This part joins two toothed hubs end to end and passes 5,700 N·m between them at up to 3,600 rpm, in grease. From its mid-length, each hub's 20 mm wide band of 56 teeth (module 2, 20°, thinned by 0.3 mm, roots 107 mm) is centred at 18.2 mm, rocks 0.5° and slides out 2 mm; its spherical tips, 116.02 mm across when fitted, must centre the part. Beyond each band, from 30.2 to 41.05 mm, sits a seal that needs a 118.5 mm seat and whose free lip is 119.7 mm across. A 4 mm thick spiral ring for a 120 mm bore backs the seal against 16.2 kN. Two 1/4-18 NPTF plugs, 10.3 mm long, close opposite grease ports at mid-length and must lie 2 mm below the surface. The outside may reach 165 mm, and 1,500 are needed a year.

The teeth, seats and ring grooves all share one axis, so I turn the part from C45 tube and broach the teeth right through. The seats, at 118.5 mm, are wider than the 116.07 mm tooth roots, so the broach passes. Those roots leave 0.05 mm of play on the hub tips, and their corners are relieved with R0.3. The tooth tips, at 108.8 mm, clear the hub's roots.

An outside of 146 mm leaves 15 mm over the roots. The ports' threads are straight 1/4-18 NPSF, in which the tapered plugs seal dry; they end 14.5 mm below the surface, just short of the tooth roots.

Each ring groove is 124 mm across and 4.15 mm wide, behind a 4 mm lip. The thrust shears that lip at 16,200 / (π × 124 × 4) = 10 MPa. The mouth is 120 mm, so the seal's lip enters untouched; a 3.5 mm taper then closes it onto the seat. Chamfers of 1.5 mm lead the hub teeth in.

The model, in FreeCAD:

```python
"""Sleeve."""

import math

import FreeCAD as App
import Part
from FreeCAD import Vector

MODULE, TEETH, PRESSURE_ANGLE = 2, 56, 20
FACE_W = 20
PITCH_D = MODULE * TEETH
TIP_D = PITCH_D + 2 * MODULE
TOOTH_W = math.pi * MODULE / 2
EDGE_BREAK = 0.5
HUB_GAP = 25.4 / 4
NOSE_L = 5
BAND_END = NOSE_L + FACE_W
SLEEVE_D, SLEEVE_L, SLEEVE_EDGE_R = 146, 99, 1.5
MOUTH_D, LIP_L = 120, 4
LINE_W, LINE_DEPTH = 0.5, 0.15
GROOVE_D, GROOVE_W = 124, 4.15  # DIN 472 groove for a 120 bore, behind a lip of 4 instead of 6
SEAT_D, LEAD_L = 118.5, 3.5  # the seal's lip passes mouth and groove untouched
SLEEVE_TIP_D = PITCH_D - 1.6 * MODULE
SLEEVE_ROOT_D = TIP_D + 0.07  # pilots on the hubs' tips, which the shrink fit swells by 0.02
RELIEF_W, RELIEF_R = 1.9, 0.3  # rounded root corners, clear of the hubs' tips
ENTRY_CHAMFER = 1.5  # leads the hubs' teeth in
END_FLOAT = 2
SHOULDER_Z = HUB_GAP / 2 + BAND_END + END_FLOAT
GROOVE_Z = SLEEVE_L / 2 - LIP_L - GROOVE_W
PORT_D = 13.3
PORT_SINK_D = 16.5
PORT_WELL_D, PORT_WELL_L = 14, 3.5  # takes the plug's large end, which stays above the thread
PORT_CORE_D, PORT_THREAD_L = 11.5, 14.5  # 29/64 in tap drill; the thread ends short of the hubs' teeth


def flank(d, width, turn=0):
    """Point at diameter d on the upper involute flank of a tooth that is centred on the angle turn."""
    pressure = math.radians(PRESSURE_ANGLE)
    roll = math.acos(PITCH_D * math.cos(pressure) / d)
    angle = math.radians(turn) + width / PITCH_D + math.tan(pressure) - pressure - math.tan(roll) + roll
    return d / 2 * math.cos(angle), d / 2 * math.sin(angle)


def between_flanks(inner_d, outer_d, width, turn=0):
    """The face between an involute flank and its mirror image in the x axis."""
    upper = [Vector(*flank(d, width, turn), 0) for d in (inner_d, (inner_d + outer_d) / 2, outer_d)]
    lower = [Vector(p.x, -p.y, 0) for p in upper]
    return Part.Face(Part.Wire([
        Part.Arc(*upper).toShape(),
        Part.LineSegment(upper[-1], lower[-1]).toShape(),
        Part.Arc(*reversed(lower)).toShape(),
        Part.LineSegment(lower[0], upper[0]).toShape(),
    ]))


def sleeve_space():
    """One space between the sleeve's teeth, as long as the sleeve."""
    flanks = between_flanks(SLEEVE_TIP_D - 1, SLEEVE_ROOT_D - RELIEF_R, TOOTH_W)
    flanks = flanks.translated(Vector(0, 0, -SLEEVE_L / 2)).extrude(Vector(0, 0, SLEEVE_L))
    relief = Part.makeBox(RELIEF_W, RELIEF_W, SLEEVE_L,
                          Vector(SLEEVE_ROOT_D / 2 - RELIEF_W, -RELIEF_W / 2, -SLEEVE_L / 2))
    relief = relief.makeFillet(RELIEF_R, [e for e in relief.Edges if abs(e.Length - SLEEVE_L) < 1e-6])
    return flanks.fuse(relief).removeSplitter()


def revolved(points, axis):
    """The solid that a closed outline of (x, z) points sweeps around an axis through the origin."""
    corners = [Vector(x, 0, z) for x, z in points]
    return Part.Face(Part.makePolygon(corners + corners[:1])).revolve(Vector(0, 0, 0), axis, 360)


end, space = SLEEVE_L / 2, sleeve_space()
wall = [
    (SLEEVE_D / 2 - LINE_DEPTH, LINE_W / 2), (SLEEVE_D / 2, LINE_W / 2), (SLEEVE_D / 2, end),
    (MOUTH_D / 2 + EDGE_BREAK, end), (MOUTH_D / 2, end - EDGE_BREAK),
    (MOUTH_D / 2, end - LIP_L), (GROOVE_D / 2, end - LIP_L),
    (GROOVE_D / 2, GROOVE_Z), (MOUTH_D / 2, GROOVE_Z), (SEAT_D / 2, GROOVE_Z - LEAD_L),
    (SEAT_D / 2, SHOULDER_Z), (SLEEVE_TIP_D / 2 + ENTRY_CHAMFER, SHOULDER_Z),
    (SLEEVE_TIP_D / 2, SHOULDER_Z - ENTRY_CHAMFER),
]
wall += [(x, -z) for x, z in reversed(wall)]
sleeve = revolved(wall, Vector(0, 0, 1))
rims = [e for e in sleeve.Edges
        if isinstance(e.Curve, Part.Circle)
        and abs(e.Curve.Radius - SLEEVE_D / 2) < 1e-6
        and abs(abs(e.CenterOfMass.z) - end) < 1e-6]
sleeve = sleeve.makeFillet(SLEEVE_EDGE_R, rims)

sleeve = sleeve.cut([space.rotated(Vector(0, 0, 0), Vector(0, 0, 1), i * 360 / TEETH) for i in range(TEETH)])

surface = SLEEVE_D / 2
port = revolved([
    (surface - SLEEVE_D / 4, 0), (surface - SLEEVE_D / 4, PORT_CORE_D / 2),
    (surface - PORT_THREAD_L, PORT_CORE_D / 2), (surface - PORT_THREAD_L, PORT_D / 2),
    (surface - PORT_WELL_L, PORT_D / 2), (surface - PORT_WELL_L, PORT_WELL_D / 2),
    (surface - (PORT_SINK_D - PORT_WELL_D) / 2, PORT_WELL_D / 2),
    (surface + 1, PORT_SINK_D / 2 + 1), (surface + 1, 0),
], Vector(1, 0, 0))
sleeve = sleeve.cut([port, port.rotated(Vector(0, 0, 0), Vector(0, 0, 1), 180)])

result = sleeve
Part.show(result)
```
